At the rear of an oil pump a cap must keep the shaft's ball bearing in its seat and close the end against oil at suction pressure. It sits on a flat 72 mm hub with three M6 threads on a 56 mm circle, at 90, 210 and 330°; measured from that face, the bearing's 37 mm outer ring stands 3 mm proud, a 22 mm shaft nut reaches 8.4 mm and the turning shaft end 10 mm. The seal is a 38 x 2 mm O-ring lying round the bearing, and 5,000 caps are needed a year.

Three depths, all bored from the joint face, do the work. The first is 42.4 mm across and 1.5 mm deep and squeezes the O-ring's 2 mm cord by a quarter, with the bearing itself as the inner wall. The second, 37.1 mm across and 3.15 mm deep, takes the proud bearing with 0.15 mm of end play, so the cap meets the hub before it can crush the bearing. The third is 29 mm across and 11 mm deep, 1 mm clear of the shaft end.

With 14 mm of height, 3 mm of floor is left, plenty at suction pressure. I make it in cast iron, sand cast with 1.5° of draft on the rim, then turned and drilled. Three 6.6 mm holes pass the screws, with 3.5 mm of flat land between them and the O-ring.

The model, in build123d:

```python
"""Bearing cap."""

import math
from build123d import *

DOWN = (Align.CENTER, Align.CENTER, Align.MAX)
DRAFT = 1.5
EDGE = 0.5
BREAK = 0.25
M6_CLEAR = 6.6
RELIEF_D = 29
REAR_BEARING, REAR_TOP = (12, 37, 12), -9  # 6301
REAR_Z = REAR_TOP - REAR_BEARING[2]
HUB_D = 72
HUB_H = 18
CAP_T = 14
CAP_EDGE = 1.5
CAP_CIRCLE = 56
GROOVE_H = 1.5
CAP_PLAY, CAP_ROOM, CAP_GROOVE_D = 0.15, 11, 42.4
CAP_BORE, CAP_SEAT = REAR_BEARING[1] + 0.1, CAP_PLAY - REAR_Z - HUB_H


def polar(radius, angles, x=0):
    return [(x + radius * math.cos(math.radians(a)), radius * math.sin(math.radians(a))) for a in angles]


CAP_SCREWS = polar(CAP_CIRCLE / 2, (90, 210, 330))


def lean(height):
    """What a cast wall draws in over this height."""
    return height * math.tan(math.radians(DRAFT))


def lead_in(d, flare, depth):
    Cone(d / 2, d / 2 + flare, depth, align=DOWN, mode=Mode.SUBTRACT)


def bore(d, depth, edge=0):
    Cylinder(d / 2, depth, align=DOWN, mode=Mode.SUBTRACT)
    if edge:
        lead_in(d, edge, edge)


with BuildPart() as cap:
    Cone(HUB_D / 2 - lean(CAP_T), HUB_D / 2, CAP_T, align=DOWN)
    chamfer(cap.edges().sort_by(Axis.Z)[-1], EDGE)
    chamfer(cap.edges().sort_by(Axis.Z)[0], CAP_EDGE)
    bore(CAP_GROOVE_D, GROOVE_H)
    bore(CAP_BORE, CAP_SEAT, BREAK)
    bore(RELIEF_D, CAP_ROOM)
    with Locations(*CAP_SCREWS):
        Hole(M6_CLEAR / 2)

result = cap.part
```
